A robot's wires pass through the hollow reducer in its elbow. They need a lining that keeps them off the moving parts and keeps the oil in.

Positions in mm from the reducer's output face, toward the motor side:
- Output: bore 47 mm, from −5 to 40. The lining is fixed here and turns with it. It enters from this side.
- Input sleeve: bore 47 mm, up to 76, turning at up to 1,130 rpm. It must not be touched.
- Rotary seal 45 × 65 × 8 in the housing, from 80 to 88; the reducer is pushed into it with the lining in place.
- Wire bundle: 18 mm thick, twisting. A snap-in bush for a 40 mm hole protects it at each mouth.
- Joint speed 185°/s.

1,000 a year.

The lining is a steel tube, 96 mm long, turned from seamless C45 tube. Its 40 mm bore suits the bushes and leaves the bundle room to twist.

Outside it has two diameters. The first 30 mm are 47.06 mm, a press fit in the output's 47 mm bore. The rest is 45 mm, the seal's size. Because the track is smaller than the seat, it slides through the press bore untouched on the way in. It also stays 1 mm clear of the input sleeve.

The seal's track ends at 88 mm, just where the seal does. The last 3 mm taper by 1 mm in radius, so the lip is spread gently when the reducer goes in. The lip sees only about 0.07 m/s, so the track is left unhardened. The wall is 2.5 mm on the track, enough for a tube that carries no load but the seal's drag.

The part in CadQuery (millimetres):

```python
"""Elbow cable tube."""

import cadquery as cq

LEAD_IN = 0.5
PRESS = 0.03
TUBE = 45
TUBE_STEP = 2
TUBE_WALL = 2.5
BOTTOM, STEP, END = -5, 25, 91

seat_r = (TUBE + TUBE_STEP + 2 * PRESS) / 2
tube_r = TUBE / 2
bore_r = tube_r - TUBE_WALL

# (radius, height) points, with a lead-in on every outer corner
outer = [
    (seat_r - LEAD_IN, BOTTOM),
    (seat_r, BOTTOM + LEAD_IN),
    (seat_r, STEP - LEAD_IN),
    (seat_r - LEAD_IN, STEP),
    (tube_r, STEP),
    # A long taper leads the seal's lip onto its track.
    (tube_r, END - 3),
    (tube_r - 1, END),
]
inner = [
    (bore_r + LEAD_IN, BOTTOM),
    (bore_r, BOTTOM + LEAD_IN),
    (bore_r, END - LEAD_IN),
    (bore_r + LEAD_IN, END),
]

result = (
    cq.Workplane("XZ")
    .polyline(outer + inner[::-1])
    .close()
    .revolve(360, (0, 0), (0, 1))
)
```
